Between a servo motor and the gear reducer in a robot's shoulder cheek we need a connecting piece. Measure from the cheek's outer face. The reducer's flange lies on it, 222 mm across and 14 mm thick, with twelve 9 mm holes on a 206 mm circle, the first 15 degrees above level; the cheek has M8 threads under them. The reducer is open inside 160 mm. The motor's face must stand 36 mm out, to place the input gear. The motor has a 130 mm square flange, a 110 mm pilot 6 mm long with an O-ring round it, a shaft seal, and four M8 screws on a 145 mm circle.

The reducer passes up to 1960 N m to the cheek, and the motor 23 N m. The space between them is full of grease, which must stay in and be changeable with the motor on. Two per robot, 240 a year.

Everything here is round and concentric, so the piece is turned from 6061-T6, 232 mm across, with the recess for the reducer and the 110 mm motor bore on one axis. Its rim stops 1 mm short of the cheek, so it clamps the reducer's flange and never rests on the cheek.

Twelve M8 screws pass through adapter and flange together. At 1960 N m each holds 1960 / 0.103 / 12 = 1.6 kN by friction. Their heads are sunk 8.5 mm.

For the grease, an O-ring groove of 177 mm mean diameter lies inside those screws. The motor's own O-ring seals in the 110 mm bore. The motor's threads are blind, with about 3 mm of metal below the drilled hole's full width and 1.2 mm below the drill's point. Two M10 x 1 plug holes stand 76 mm above and below the axis, outside the motor's flange, to fill and drain.

The part in FreeCAD (millimetres):

```python
"""Motor adapter."""

import math

import FreeCAD as App
import Part
from FreeCAD import Vector


def polar(radius, angle):
    return (radius * math.cos(math.radians(angle)), radius * math.sin(math.radians(angle)))


def ring(circle, count, start=0):
    """Places on a bolt circle."""
    return [polar(circle / 2, start + 360 * k / count) for k in range(count)]


def stepped(start, *steps, inside=False, lead=0.5):
    """The (diameter, z) profile of a turned face from (diameter, end) steps, with a lead-in on each edge."""
    out, way = [], -1 if inside else 1
    for k, (d, end) in enumerate(steps):
        low, high = (lead and (not 0 <= j < len(steps) or way * (d - steps[j][0]) > 3 * lead) for j in (k - 1, k + 1))
        out += [(d - 2 * way * lead, start), (d, start + lead)] if low else [(d, start)]
        out += [(d, end - lead), (d - 2 * way * lead, end)] if high else [(d, end)]
        start = end
    return out


PITCH = {3: 0.5, 4: 0.7, 5: 0.8, 6: 1, 8: 1.25, 10: 1.5, 12: 1.75, 16: 2}
TAP_DRILL = {3: 2.5, 4: 3.3, 5: 4.2, 6: 5, 8: 6.8, 10: 8.5, 12: 10.2, 16: 14}
CLEARANCE = {3: 3.4, 4: 4.5, 5: 5.5, 6: 6.6, 8: 9, 10: 11, 12: 13.5, 16: 18}
COUNTERBORE = {4: 8, 5: 10, 6: 11, 8: 15, 10: 18, 12: 20}
EDGE = 0.5  # the break on machined edges that a hand meets
RUN_OUT = 3  # pitches of drilled hole under a thread
FACE_GROOVE = (3, 1.6)  # width and depth of an O-ring's groove in a flat face
MOTOR_PILOT = 110
MOTOR_HOLES = ring(145, 4, 45)
GREASE_PITCH = 1
REDUCER_FLANGE = 222
REDUCER_FLANGE_T = 14
# A set of screws: thread, places, and the depth to which their holes are tapped.
REDUCER_SCREWS = (8, ring(206, 12, 15))
ADAPTER_O_RING = 177
ADAPTER_D, ADAPTER_T, ADAPTER_SINK = 232, 36, 8.5
ADAPTER_OUTSIDE = stepped(1, (ADAPTER_D, ADAPTER_T), lead=1.5)
ADAPTER_INSIDE = stepped(1, (REDUCER_FLANGE, REDUCER_FLANGE_T), (MOTOR_PILOT, ADAPTER_T), inside=True, lead=1)
ADAPTER_SCREWS = (8, MOTOR_HOLES, 15)
ADAPTER_PLUGS = (10, [(0, 76), (0, -76)], ADAPTER_T - REDUCER_FLANGE_T)


def revolved(profile):
    """A solid from a closed (diameter, z) profile."""
    points = [Vector(d / 2, 0, z) for d, z in profile]
    section = Part.Face(Part.makePolygon(points + points[:1]))
    return section.revolve(Vector(0, 0, 0), Vector(0, 0, 1), 360)


def holes(places, z, steps, lead=0):
    """Stepped holes from a face: (diameter, depth) for each step, and a lead-in at the mouth."""
    profile, start = [(0, 0), (steps[0][0] + 2 * lead, 0)], lead
    for d, depth in steps:
        profile += [(d, -start), (d, -depth)] if start else [(d, -depth)]
        start = depth
    hole = revolved(profile + [(0, -start)])
    return [hole.translated(Vector(x, y, z)) for x, y in places]


def tapped(size, places, depth, z, pitch=None):
    core = size - pitch if pitch else TAP_DRILL[size]
    return holes(places, z, [(size, depth), (core, depth + RUN_OUT * (pitch or PITCH[size]))])


def cleared(size, places, z, depth, sunk, edge=0):
    """Clearance holes, counterbored for the heads."""
    return holes(places, z, [(COUNTERBORE[size], sunk), (CLEARANCE[size], depth)], edge)


def face_groove(size, z):
    """An O-ring's groove, cut upwards into a face that looks along -z."""
    wide, deep = FACE_GROOVE
    return revolved([(size - wide, z), (size + wide, z), (size + wide, z + deep), (size - wide, z + deep)])


adapter = revolved(ADAPTER_OUTSIDE + ADAPTER_INSIDE[::-1])
cutters = cleared(*REDUCER_SCREWS, ADAPTER_T, ADAPTER_T - REDUCER_FLANGE_T, sunk=ADAPTER_SINK, edge=EDGE)
cutters += tapped(*ADAPTER_SCREWS, ADAPTER_T)
cutters += tapped(*ADAPTER_PLUGS, ADAPTER_T, pitch=GREASE_PITCH)
cutters.append(face_groove(ADAPTER_O_RING, REDUCER_FLANGE_T))
adapter = adapter.cut(cutters).removeSplitter()

result = adapter
Part.show(result)
```
